This is the moving closure of a relief valve on a vacuum vessel. It must begin to lift at about 14 kPa over atmosphere, let trapped gas out, and seal again to 1e-8 mbar. Quantity: 400 a year.

All positions are heights over the seat, a flat steel face round an 11 mm hole. The chamber above is 29 mm wide.

- Seal: an FKM O-ring, 13 x 2 mm, carried by the moving part. Escaping gas must not blow it off.
- Spring: 12 mm outside, 0.7 mm wire, 0.29 N/mm. It gives 2.9 N at a length of 11 mm and rests against the cap at 15 mm.
- Guide: a 5 mm bore in the cap, from 6.5 to 20 mm. The lower end of the guide is also the stop, after 2.5 mm of lift.

The valve may lie with its axis level, so the part needs guiding at every lift. Under vacuum the atmosphere presses it onto the seat with about 20 N. Gas temperature stays below 60 °C.

The opening pressure fixes the sealing circle: 2.9 N / 0.0144 MPa = 201 mm², a circle of 16 mm. A groove with a 14 mm inner wall puts the middle of the 2 mm cord there. It also stretches the 13 mm ring by 1 mm, so the ring grips the wall and gas cannot blow it out. At 1.5 mm deep, the groove lets the ring stand 0.5 mm proud.

The head is 4 mm thick. That leaves the spring its 11 mm under the cap and gives 2.5 mm of travel to the stop. At 23 mm across, it keeps 1.8 mm of metal outside the groove and a 3 mm gap to the chamber wall for the gas.

A 4.9 mm stem runs in the 5 mm guide. It is 16 mm long and ends level with the top of the guide when shut, so the whole bore supports it.

Head and stem are turned from one 304 bar, which keeps them square. The groove is turned too, so that the tool marks on its floor run round with the ring; a milling cutter's marks would cross under it and could leak. Stainless steel stays clean in moist gas.

The part in build123d (millimetres):

```python
"""Poppet."""

from build123d import *

RELIEF_L = 24
RELIEF_RIM = 3
RELIEF_SEAT = 7
POPPET_T = 4
POPPET_RING = (13, 2)
POPPET_GUIDE = 5
POPPET_GROOVE = (POPPET_RING[0] + 1, POPPET_RING[1])  # stretches the ring, so that the gas cannot blow it out
STANDING = (Align.CENTER, Align.CENTER, Align.MIN)
CUT = Mode.SUBTRACT


def disc(d, z0, z1, at=(0, 0), mode=Mode.ADD):
    with Locations((at[0], at[1], z0)):
        Cylinder(d / 2, z1 - z0, align=STANDING, mode=mode)


def turned(*outline, mode=Mode.ADD):
    with BuildSketch(Plane.XZ) as section:
        Polygon(*outline, align=None)
    revolve(section.sketch, Axis.Z, mode=mode)


def groove(d0, d1, z0, z1):
    turned((d0 / 2, z0), (d1 / 2, z0), (d1 / 2, z1), (d0 / 2, z1), mode=CUT)


def face_gland(ring):
    """Inner diameter, outer diameter and depth of the groove for a face O-ring, squeezed 25%."""
    return ring[0], ring[0] + 2.7 * ring[1], 0.75 * ring[1]


def face_groove(ring, z):
    inner, outer, depth = face_gland(ring)
    groove(inner, outer, z - depth, z + depth)


with BuildPart() as p:
    disc(23, 0, POPPET_T)
    disc(POPPET_GUIDE - 0.1, POPPET_T, RELIEF_L + RELIEF_RIM - RELIEF_SEAT)
    face_groove(POPPET_GROOVE, 0)

result = p.part
```
